Upper body of a 1:160 tender, with its coal. It covers the ballast and comes off without tools that mark it.

Datum: middle of the tender's wheelbase x = 0, front negative; middle y = 0; rail top z = 0; mm.

- Deck: z 7.1 to 8.1, x -17.4 to 21.8, y ±8.7. Four slots, centred on x -6.7 and 8.1, are 3.1 long and span y ±3.15 to ±4.65. They can be reached from below.
- Current wipers, 0.12 thick bronze strips: under the deck at y ±5.1 to ±5.9. They pass the slots at z 6.6 to 7.1 and must not be bent.
- Ballast on the deck: x -16.1 to 19, y ±7.5, up to z 13.9, cut away round the slots.
- Two 0.4 leads cross the ballast at z 14.3 and leave at the front, near the middle.
- Cab roof: overhangs the front back to x -15.4, at z 21.7.
- Ahead of the deck: the tender frame rises to z 6.3. The engine's cab floor, underside z 8.2, ends at x -22.9 on straight track, and its corners swing further back in curves.
- Envelope: 24 wide, 30 above the rail.
- The whole 65 g model may be lifted by it.
- 10,000 a year.

The shell is moulded in black polystyrene with 1 mm walls. That suits the fine seams, and coal needs no paint.

Left solid, the front wall would be 2.7 mm thick, which would sink and slow the moulding. The hollow is therefore carried forward to x -18.2, open at the bottom: within y ±6.4 up to z 15.6, and within y ±5.3 up to z 16.6. That leaves a front wall of 1 mm.

Four catches snap through the deck's slots, so no screw shows. To pass a slot, each barb has to move in 0.35 mm. A short catch would be strained too far, so the legs hang from the bunker's roof, 12 mm above the barbs. Bending strain is then about 1.5 x 1.57 x 0.35/12.2² = 0.55 %, which polystyrene stands. Pressed inward from below, they let go. The barbs end 0.1 mm short of the wipers, so they are pressed at their tips, below these. The barbs are undercuts, so small slides form them.

The coal is 75 five-sided lumps of varied size, each tapering upward at 28 degrees so that the mould can open. The coal slopes down toward the front, which keeps it under the cab's roof.

A slot 2 mm wide in the front wall is open at the bottom, so the shell drops over leads that are already connected.

The part in FreeCAD (millimetres):

```python
"""Tender shell."""

import math

import FreeCAD as App
import Part
from FreeCAD import Vector

SIDES = (-1, 1)  # left and right
DRAFT = 1
TANK_X = (-17.5, 20.4)
TANK_Y = 8.9
TANK_Z = 8.1
TANK_TOP = 16.6
BUNKER_X, BUNKER_Y, BUNKER_TOP, SLOPE_END, SLOPE_Z = (-19.2, 11.5), 6.6, 21, -8, 17.6
TANK_WALL = 1
SEAMS = (-8.5, 0.5, 7.5)
SOLE_Z = TANK_Z - TANK_WALL
CATCHES = (-6.7, 8.1)
CATCH_Y = 4.6
CATCH_W = 3
BARB = 0.4
WEIGHT_H = 5.8


def frustum(base, top):
    """A solid between two similar polygons."""
    loops = [base, top]
    for i in range(len(base)):
        loops.append([base[i - 1], base[i], top[i], top[i - 1]])
    faces = [Part.Face(Part.makePolygon(loop + loop[:1])) for loop in loops]
    return Part.Solid(Part.Shell(faces))


def block(xs, ys, zs, taper=0):
    """A rectangle drawn at the first z and extruded to the second; one number for ys is a half width."""
    x0, x1 = sorted(xs)
    y0, y1 = sorted(ys) if isinstance(ys, tuple) else (-ys, ys)
    inset = abs(zs[1] - zs[0]) * math.tan(math.radians(taper))
    base, top = [
        [Vector(x0 + d, y0 + d, z), Vector(x1 - d, y0 + d, z), Vector(x1 - d, y1 - d, z), Vector(x0 + d, y1 - d, z)]
        for z, d in ((zs[0], 0), (zs[1], inset))
    ]
    return frustum(base, top)


def prism(plane, corners, start, end):
    """A polygon extruded between two offsets of a plane."""
    if plane == "XZ":
        points = [Vector(x, start, z) for x, z in corners]
        direction = Vector(0, end - start, 0)
    else:
        points = [Vector(start, y, z) for y, z in corners]
        direction = Vector(end - start, 0, 0)
    return Part.Face(Part.makePolygon(points + points[:1])).extrude(direction)


def tank(r):
    """The drafted tank, with corners of radius r at the bottom."""
    x0, x1 = TANK_X
    height = TANK_TOP - TANK_Z
    inset = height * math.tan(math.radians(DRAFT))
    along = prism("YZ", [(-TANK_Y, TANK_Z), (TANK_Y, TANK_Z), (TANK_Y - inset, TANK_TOP), (inset - TANK_Y, TANK_TOP)], x0 + r, x1 - r)
    across = prism("XZ", [(x0, TANK_Z), (x1, TANK_Z), (x1 - inset, TANK_TOP), (x0 + inset, TANK_TOP)], r - TANK_Y, TANK_Y - r)
    corners = []
    for x, y, turn in ((x1 - r, TANK_Y - r, 0), (x0 + r, TANK_Y - r, 90), (x0 + r, r - TANK_Y, 180), (x1 - r, r - TANK_Y, 270)):
        centre = Vector(x, y, TANK_Z)
        cone = Part.makeCone(r, r - inset, height, centre, Vector(0, 0, 1), 90)
        corners.append(cone.rotated(centre, Vector(0, 0, 1), turn))
    return along.multiFuse([across] + corners).removeSplitter()


def tender_room():
    room = block((TANK_X[0] + TANK_WALL, TANK_X[1] - TANK_WALL), TANK_Y - TANK_WALL, (TANK_Z, TANK_TOP - TANK_WALL), DRAFT)
    parts = [block((SLOPE_END, BUNKER_X[1] - TANK_WALL), BUNKER_Y - TANK_WALL, (TANK_TOP - TANK_WALL, BUNKER_TOP - 1.8), DRAFT)]
    parts.append(prism("XZ", [(TANK_X[0] + 1.5, TANK_TOP - TANK_WALL), (SLOPE_END + 1, TANK_TOP - TANK_WALL), (SLOPE_END + 1, BUNKER_TOP - 1.8), (SLOPE_END, BUNKER_TOP - 1.8), (TANK_X[0] + 1.6, SLOPE_Z - 0.9)], 1.3 - BUNKER_Y, BUNKER_Y - 1.3))
    for y, top in ((7.4 - TANK_WALL, TANK_TOP - TANK_WALL), (BUNKER_Y - 1.3, TANK_TOP)):  # cores the front wall, open downward
        parts.append(block((BUNKER_X[0] + TANK_WALL, TANK_X[0] + 3), y, (SOLE_Z - 0.6, top), DRAFT))
    parts.append(block((BUNKER_X[0] - 4, TANK_X[0] + 2), 1, (SOLE_Z - 0.6, TANK_Z + WEIGHT_H + 1), DRAFT))  # slot for the leads, open downward
    return room.multiFuse(parts).removeSplitter()


def twister(seed):
    """Repeatable random numbers between 0 and 1 (Mersenne Twister)."""
    mask = 0xFFFFFFFF
    state = [19650218]
    for i in range(1, 624):
        state.append((1812433253 * (state[-1] ^ (state[-1] >> 30)) + i) & mask)
    i = 1
    for step in range(624 + 623):
        mixed = state[i - 1] ^ (state[i - 1] >> 30)
        if step < 624:
            state[i] = ((state[i] ^ (mixed * 1664525)) + seed) & mask
        else:
            state[i] = ((state[i] ^ (mixed * 1566083941)) - i) & mask
        i += 1
        if i == 624:
            state[0] = state[623]
            i = 1
    state[0] = 0x80000000

    i = 0
    while True:
        parts = []
        for shift in (5, 6):
            y = (state[i] & 0x80000000) | (state[(i + 1) % 624] & 0x7FFFFFFF)
            state[i] = state[(i + 397) % 624] ^ (y >> 1) ^ (0x9908B0DF if y & 1 else 0)
            y = state[i]
            i = (i + 1) % 624
            y ^= y >> 11
            y ^= (y << 7) & 0x9D2C5680
            y ^= (y << 15) & 0xEFC60000
            y ^= y >> 18
            parts.append(y >> shift)
        yield (parts[0] * 2**26 + parts[1]) / 2**53


def pentagon(x, y, z, radius, rotation):
    """The corners of a level pentagon."""
    angles = [math.radians(rotation + 72 * k) for k in range(5)]
    return [Vector(x + radius * math.cos(a), y + radius * math.sin(a), z) for a in angles]


x0, x1 = BUNKER_X
slope = lambda x: min(BUNKER_TOP, SLOPE_Z + (x - x0) * (BUNKER_TOP - SLOPE_Z) / (SLOPE_END - x0))
lump = twister(55)
uniform = lambda low, high: low + (high - low) * next(lump)

parts = [
    block((x0, TANK_X[0] + 0.5), 7.4, (TANK_Z, TANK_TOP), DRAFT),
    block((x0, TANK_X[0]), 7.4, (SOLE_Z - 0.6, TANK_Z)),
    block((x0 - 3.6, TANK_X[0]), TANK_Y - 0.3, (SOLE_Z - 0.6, SOLE_Z + 0.4)),  # fall plate
]
for x in SEAMS:
    parts.append(block((x - 0.25, x + 0.25), TANK_Y + 0.06, (TANK_Z, TANK_TOP - 0.1), DRAFT))
for s in SIDES:
    parts.append(block((TANK_X[1] - 0.3, TANK_X[1] + 0.6), (s * 7.6, s * 8.4), (TANK_Z, TANK_TOP - 0.5), DRAFT))  # handrail

bunker = block((x0 + 0.2, x1), BUNKER_Y, (TANK_TOP, BUNKER_TOP), DRAFT)
bunker = bunker.cut(prism("XZ", [(x0, SLOPE_Z), (SLOPE_END, BUNKER_TOP), (x0, BUNKER_TOP)], -TANK_Y, TANK_Y))
bunker = bunker.cut(block((SLOPE_END + 5, x1 - TANK_WALL), BUNKER_Y - TANK_WALL, (BUNKER_TOP, BUNKER_TOP - 0.7)))
parts.append(bunker)
shell = tank(0.3).multiFuse(parts).removeSplitter()

coal = []  # lumps that taper upward, so that they leave the mould
for i in range(15):
    for j in range(-2, 3):
        x = x0 + 1.7 + 1.9 * i + uniform(-0.2, 0.2)
        y = 2 * j + uniform(-0.2, 0.2)
        radius = uniform(1.2, 1.4)
        rotation = uniform(0, 72)
        height = uniform(1.1, 1.6) - 0.6 * (x > SLOPE_END + 6)
        z = slope(x) - 0.8
        top_radius = radius - height * math.tan(math.radians(28)) / math.cos(math.radians(36))
        coal.append(frustum(pentagon(x, y, z, radius, rotation), pentagon(x, y, z + height, top_radius, rotation)))
shell = shell.multiFuse(coal).removeSplitter()

lid = Part.makeBox(3.5, 7, 0.3, Vector(x1 + 3, -3.5, TANK_TOP))  # filler lid
lid = lid.makeFillet(1, [edge for edge in lid.Edges if edge.Length < 1])
shell = shell.fuse(lid)
shell = shell.cut(tender_room())

# catches that snap under the tender frame, and are pressed inward from below to let go
catches = []
for x in CATCHES:
    for s in SIDES:
        catches.append(block((x - CATCH_W / 2, x + CATCH_W / 2), (s * (CATCH_Y - 1.05), s * (CATCH_Y + BARB + 0.12)), (BUNKER_TOP - 1.7, TANK_Z), 0.5))
        catches.append(prism("YZ", [(s * y, z) for y, z in ((CATCH_Y - 0.93, TANK_Z), (CATCH_Y, TANK_Z), (CATCH_Y, SOLE_Z - 0.1), (CATCH_Y + BARB, SOLE_Z - 0.1), (CATCH_Y + BARB, SOLE_Z - 0.3), (CATCH_Y - 0.2, SOLE_Z - 1.4), (CATCH_Y - 0.9, SOLE_Z - 1.4))], x - CATCH_W / 2 + 0.15, x + CATCH_W / 2 - 0.15))

result = shell.multiFuse(catches).removeSplitter()
Part.show(result)
```
